Three planet gears drive a robot's wheel spindle through this part. Distances run from the spindle's end face, away from the wheel. That face has three M5 threads, for ISO 7380 button-head screws with heads 9.5 wide and 2.75 high, on a 20 mm circle and, midway between them, three 5 mm dowels on an 18 mm circle, 3.5 proud. A spacer ring of 30 to 37 diameter lies flush with it and must be held down, since it preloads the wheel bearings. The planets turn on pins with 5.02 mm shanks on a 31.5 mm circle, in line with the dowels; the planets start at 6.6, behind washers 0.5 thick. A sun gear's 4.7 mm journal reaches in from 6.5 to 2, and floats in a bronze bush 8 across and 5 long. The housing is 50 inside. Peak torque is 37 Nm, in grease; 2,000 are made a year.

This disc joins pins, spindle and bearings, so hole position and strength decide it. I turn it from heat-treated 42CrMo4 bar and ream the holes in one set-up, which keeps the planets evenly loaded.

It is 43 across, so it covers the spacer and clears the housing by 3.5 all round, and 6 thick, up to the washers. Each pin carries 37 / 3 / 0.01575 = 783 N, and its 5 mm hole goes right through for the longest grip. Each dowel carries 37 / 3 / 0.009 = 1,370 N, or 78 MPa against 3.5 mm of hole wall. The dowel holes are blind, 4.2 deep. The M5 heads sink into recesses 10 wide and 3 deep, clear of the planets. The bush's seat is 4.75 deep, which leaves it 0.25 proud and a closed floor under it.

The model, in build123d:

```python
"""Output carrier. Screwed to the spindle's end, it also holds the wheel bearings at their preload."""

import math
from build123d import *

LEAD = 0.5  # lead-in chamfer
CLEAR = {3: 3.4, 4: 4.3, 5: 5.3, 6: 6.6}  # clearance holes
DOWEL_ROOM = 0.7  # under a dowel's end
CONE_W = 12
CUP_RIB_W = 2
BEARING_1 = 21
CUP_RIB = BEARING_1 + CONE_W
BEARING_2 = CUP_RIB + CUP_RIB_W
PRELOAD_T = 1  # the spacer behind the rear bearing, ground to suit for 0.02 of preload
MODULE = 0.7
SUN_TEETH = 24
PLANET_TEETH = 21
PLANETS = 3
ORBIT = MODULE * (SUN_TEETH + PLANET_TEETH) / 2
CARRIER_D, CARRIER_T = 43, 6
CARRIER_CIRCLE = 20
CARRIER_SUNK = 3
CARRIER_HEAD_ROOM = 10
DRIVE_CIRCLE, DRIVE_DOWEL_D, DRIVE_DOWEL_PROUD = 18, 5, 3.5  # three of them centre and drive the output carrier
PIN_HOLE = 5
CARRIER_2 = BEARING_2 + CONE_W + PRELOAD_T  # station (distance from the wheel's outer face) of the output carrier's front face, which lies on the spindle's end and is z = 0 in the model
RING_FRONT = CARRIER_2 + CARRIER_T
BUSH_D = 8
BUSH_L = 5
BUSH_PROUD = 0.25


def polar(r, angle):
    return r * math.cos(math.radians(angle)), r * math.sin(math.radians(angle))


def circle_of(d, count, start=0):
    return [polar(d / 2, start + 360 * k / count) for k in range(count)]


PLANET_PINS = circle_of(2 * ORBIT, PLANETS)
CARRIER_DOWELS, CARRIER_SCREWS = circle_of(DRIVE_CIRCLE, PLANETS), circle_of(CARRIER_CIRCLE, PLANETS, 180 / PLANETS)
UP = (Align.CENTER, Align.CENTER, Align.MIN)


def chamfered(points):
    """A contour whose points may carry a third number: the chamfer at that corner."""
    out = []
    for k, (a, b, *size) in enumerate(points):
        if not size:
            out.append((a, b))
            continue
        for c, d, *_ in (points[k - 1], points[(k + 1) % len(points)]):
            share = size[0] / math.hypot(c - a, d - b)
            out.append((a + (c - a) * share, b + (d - b) * share))
    return out


def half_section(points, origin=0):
    """The half section of a turned piece, from (diameter, station[, chamfer]) corners."""
    with BuildSketch(Plane.XZ) as section:
        with BuildLine():
            Polyline(*chamfered([(d / 2, z - origin, *c) for d, z, *c in points]), close=True)
        make_face()
    return section.sketch


def drilled(d, depth, tap=None, thread=0):
    """A blind hole along +Z with the drill's point; tapped, it has the major diameter over the thread."""
    mouth = [(tap, 0), (tap, thread), (d, thread)] if tap else [(d, 0)]
    with BuildPart() as hole:
        revolve(half_section([(0, 0), *mouth, (d, depth), (0, depth + d / 2 / math.tan(math.radians(70)))]), Axis.Z)
    return hole.part


BUSH_AT = RING_FRONT + BUSH_PROUD - BUSH_L
OUTPUT_CARRIER = [(0, CARRIER_2), (CARRIER_D, CARRIER_2, LEAD), (CARRIER_D, RING_FRONT, LEAD), (BUSH_D, RING_FRONT, 0.3), (BUSH_D, BUSH_AT), (0, BUSH_AT)]

with BuildPart() as carrier:
    revolve(half_section(OUTPUT_CARRIER, CARRIER_2), Axis.Z)
    for spots, d in ((PLANET_PINS, PIN_HOLE), (CARRIER_SCREWS, CLEAR[5])):
        with Locations(*spots):
            Cylinder(d / 2, CARRIER_T, align=UP, mode=Mode.SUBTRACT)
    with Locations(*[(x, y, CARRIER_T - CARRIER_SUNK) for x, y in CARRIER_SCREWS]):
        Cylinder(CARRIER_HEAD_ROOM / 2, CARRIER_SUNK, align=UP, mode=Mode.SUBTRACT)
    with Locations(*CARRIER_DOWELS):
        add(drilled(DRIVE_DOWEL_D, DRIVE_DOWEL_PROUD + DOWEL_ROOM), mode=Mode.SUBTRACT)

result = carrier.part
```
